Five of these pins bring phase and brake current into a servo motor, so 100,000 are needed a year.

- Current: 4.5 A continuous, 15 A peak, at 220 V.
- Plug side: a round 1.2 mm pin for a spring socket. Its tip stands 8.25 mm above the connector's underside, which is the datum, and must find the socket easily.
- Lead side: a stranded copper lead comes up from below, 0.5 mm² for the phases and 0.25 mm² for the brake. It is joined without solder, and its insulation must end at or above 0.5 mm.
- Holding: the connector's plastic is moulded round the part up to 5.4 mm. Plugging and unplugging must not shift it.
- Spacing: the nearest neighbour is 3.6 mm away, centre to centre.
- The mating surface must stay bright for years.

A small round part with a pin, a shoulder and a hollow end can be cold-headed from wire with hardly any waste, which suits 100,000 a year. C260 brass forms well and conducts well enough: 4.5 A through 1.13 mm² is 4 A/mm². A 0.4 µm gold finish over nickel keeps the contact surface bright.

The pin is 1.2 mm in diameter and 3.8 mm long, with a tapered tip that guides it into the plug. Of that length, 2.85 mm stands clear of the plastic.

A collar, 2.1 mm across and 0.5 mm high, is buried in the moulding and takes the push and pull of the plug. It leaves 1.5 mm of plastic to the next collar.

The crimp barrel is 1.8 mm outside, 1.0 mm inside and 3.2 mm long. The bore takes the 0.5 mm² strand; the thinner brake strand needs a deeper crimp. The barrel ends 0.75 mm above the datum, so the insulation starts inside the moulding.

CAD program (CadQuery, mm):

```python
"""Power contact."""

import cadquery as cq

EDGE = 0.3
POWER_CONTACT = ((1.2, 3.8), (2.1, 0.5), (1.8, 1, 3.2))


def half_section(*points):
    """A polygon of (radius, z), to be revolved about Z."""
    return cq.Workplane("XZ").polyline(points).close()


def pin_profile(d, start, tip):
    return [(d / 2, start), (d / 2, tip - d / 2), (d / 4, tip), (0, tip)]


def contact_profile(size):
    """A crimp barrel, a collar that anchors it in the connector's plastic, and a pin, which points up.

    z = 0 is the middle of the collar, 4.2 above the connector's underside.
    """
    (pin, length), (collar, height), (barrel, bore, tail) = size
    h, floor = height / 2, -height / 2 - EDGE
    return [(0, floor), (bore / 2, floor), (bore / 2, -h - tail), (barrel / 2, -h - tail), (barrel / 2, -h), (collar / 2, -h), (collar / 2, h), *pin_profile(pin, h, h + length)]


size = POWER_CONTACT

result = half_section(*contact_profile(size)).revolve(360, (0, 0, 0), (0, 1, 0))
```
